A robot's drive wheel sits on a 20 mm axle, and a rotary seal of 25 mm inside diameter keeps floor grit out of the bearings. The seal needs something to run on.

Measure from the outer face of the wheel bearing's inner ring. The axle there is 19.98 mm in diameter. The wheel hub's face comes 11 mm further out. The seal's lip touches 6 mm out and points toward the wheel. The seal is already in its housing when your piece slides in from the wheel's side.

An M8 screw in the axle's end clamps hub, your piece and bearing ring together with about 10 kN, so your piece also sets the wheel's place. It turns at up to 150 rpm. Each robot has two, so make 200 a year.

The piece is a running surface and a spacer at once, so its diameter, length and end faces matter. I turn it from stainless 303 bar: it cuts cleanly, and the track under the lip won't rust. It is soft, so grit will wear a groove in time, but then only this sleeve and the seal are replaced and not the axle.

Bore and outside are turned in one chucking, so they run true to each other. Turning leaves a fine thread that would carry grit under the lip, so the track is polished in the same chucking, with emery cloth held still, to Ra 0.2 to 0.8 µm. Then it is parted off and faced to 11 mm. The 20.1 mm bore slides over the axle by hand.

The outer end narrows from 25 mm to 24 mm over its last 1.5 mm, a slope of 18°. With the seal in first, as the brief has it, the slope would have to be at the inner end, and a start at 24 mm could fold the lip back: the lip points at the incoming end and is about 1 mm narrower than its shaft when free, so the slope would have to start at 22.5 mm. But such an end would touch the bearing ring, whose bore has 0.6 mm corners, on only 45 mm², and 10 kN would give 224 MPa, about where 303 yields. So I ask the drive's designer to turn the order of assembly: the sleeve goes on first, with its slope toward the wheel, and the seal is pressed in over it, back first. The slope then opens the lip, which runs 3.5 mm short of it. The square inner end would fold the lip of a seal that is already in, so a new sleeve, or one that has come off with the wheel, will take a new seal with it. The narrow end touches the hub, whose bore has 0.5 mm corners and a keyway, on 97 mm², so 10 kN give 103 MPa, which both 303 and the hub's 6061-T6 bear.

The model, in OpenSCAD:

```openscad
// Seal sleeve.

$fn = 96;

SPIGOT_L = 3;
BEARING_W = 12;
COLLAR_W = 3;
BEARINGS_END = SPIGOT_L + 2 * BEARING_W + COLLAR_W;
SEAL_D = 25;
SLEEVE_BORE = 20.1;
HUB_FROM = 41;
LEAD_IN = 0.5;

length = HUB_FROM - BEARINGS_END;
c = LEAD_IN;

// A round piece, from the (diameter, height) points of half its section.
module turned(points) {
    rotate_extrude()
        polygon([for (p = points) [p[0] / 2, p[1]]]);
}

turned([
    [SLEEVE_BORE, 0],
    [SEAL_D, 0],
    [SEAL_D, length - 3 * c],
    [SEAL_D - 2 * c, length],  // the seal goes on over the slope, from the wheel's side
    [SLEEVE_BORE, length]
]);
```
